Hardness specimens are pressed on a glass disc, Ø88 × 8 mm, and this tray holds the disc on a 1 mm underlay so that wide sheets touch only the glass. Round the glass runs a 1.5 mm rubber band, which two opposite M3 × 4 screws must enter by 0.5 mm; below, measured from the tray's centre, three Ø6 mm ball tips at (0, 40) and (±36.3, −16.9) support it, their tops 1.26 mm above its underside, and the last two are adjusted by Ø28 mm wheels that fingers must reach. An M4 countersunk screw at the centre, with its head under the underlay, pulls down with 18 to 43 N. Hands are damp, and 1,000 are made yearly.

The banded glass is 91 mm across, so the recess is Ø92 mm. A 3 mm rim gives the M3 screws six turns of thread and puts their tips 0.5 mm into the rubber. That makes the tray Ø98 mm, and the adjusting wheels still stand out 5 mm beyond it. At 13 mm high with a 4.5 mm floor, the rim ends 0.5 mm below the top of the glass.

The three seats locate the tray without forcing it. The rear one is a cone, which fixes a point. The left one is a groove aimed at the cone, which stops rotation. The right one is a flat at the bottom of an 8 mm recess, which only carries. The floor takes the cone's 2.5 mm depth and the countersunk head, set 0.2 mm below the surface. It is turned from steel and chromed, since it is wiped and handled.

The model, in CadQuery:

```python
"""Tray."""

from math import atan2, cos, degrees, radians, sin
import cadquery as cq

TRAY_D, TRAY_H, RECESS_D, RIM_R, TRAY_GAP = 98, 13, 92, 0.8, 12
GLASS_T, UNDERLAY_T, GLASS_PROUD = 8, 1, 0.5  # a wide specimen lies on the glass, clear of the rim
TRAY_FLOOR = TRAY_H + GLASS_PROUD - GLASS_T - UNDERLAY_T
RIM_M = 3
RIM_SCREW_Z = 7.5
SUPPORT_R, SUPPORT_SPREAD = 40, 65
TIP_R, DIMPLE_D, GROOVE_L, GROOVE_ROOT, FLAT_D = 3, 5, 3, 0.1, 8  # the tray lies on the three tips with a cone, a groove and a flat
POST_AT, LEFT_AT, RIGHT_AT = [(SUPPORT_R * cos(radians(a)), SUPPORT_R * sin(radians(a))) for a in (90, 270 - SUPPORT_SPREAD, 270 + SUPPORT_SPREAD)]
GROOVE_WAY = degrees(atan2(LEFT_AT[1] - POST_AT[1], LEFT_AT[0] - POST_AT[0]))
TIP_Z = TRAY_GAP + DIMPLE_D / 2 - TIP_R / sin(radians(45))  # centre of the three ball tips, over the top of the stand's base, which lies TRAY_GAP below the tray
FLAT_DEPTH = TIP_Z + TIP_R - TRAY_GAP
STUD_M = 4
STUD_HEAD_H = 2.7
STUD_CLEAR = 4.5
STUD_SINK = 0.2
STUD_MOUTH = STUD_M + 2 * (STUD_HEAD_H + STUD_SINK)

tray = (
    cq.Workplane("XY")
    .circle(TRAY_D / 2)
    .extrude(TRAY_H)
    .edges("%CIRCLE")
    .fillet(RIM_R)
    .copyWorkplane(cq.Workplane("XY", origin=(0, 0, TRAY_FLOOR)))
    .circle(RECESS_D / 2)
    .cutBlind(TRAY_H)
    .copyWorkplane(cq.Workplane("XY", origin=(0, 0, TRAY_FLOOR)))
    .pushPoints([(0, 0)])
    .cskHole(STUD_CLEAR, STUD_MOUTH, 90)
)

groove = (
    cq.Workplane("XY")
    .pushPoints([LEFT_AT])
    .slot2D(GROOVE_L + DIMPLE_D, DIMPLE_D, GROOVE_WAY)
    .extrude((DIMPLE_D - GROOVE_ROOT) / 2, taper=45)
)
dimple = cq.Workplane(obj=cq.Solid.makeCone(DIMPLE_D / 2, 0, DIMPLE_D / 2, pnt=cq.Vector(*POST_AT, 0)))
flat = cq.Workplane("XY").pushPoints([RIGHT_AT]).circle(FLAT_D / 2).extrude(FLAT_DEPTH)
rim_holes = cq.Workplane("YZ").center(0, RIM_SCREW_Z).circle(RIM_M / 2).extrude(TRAY_D, both=True)

result = tray.cut(groove).cut(dimple).cut(flat).cut(rim_holes)
```
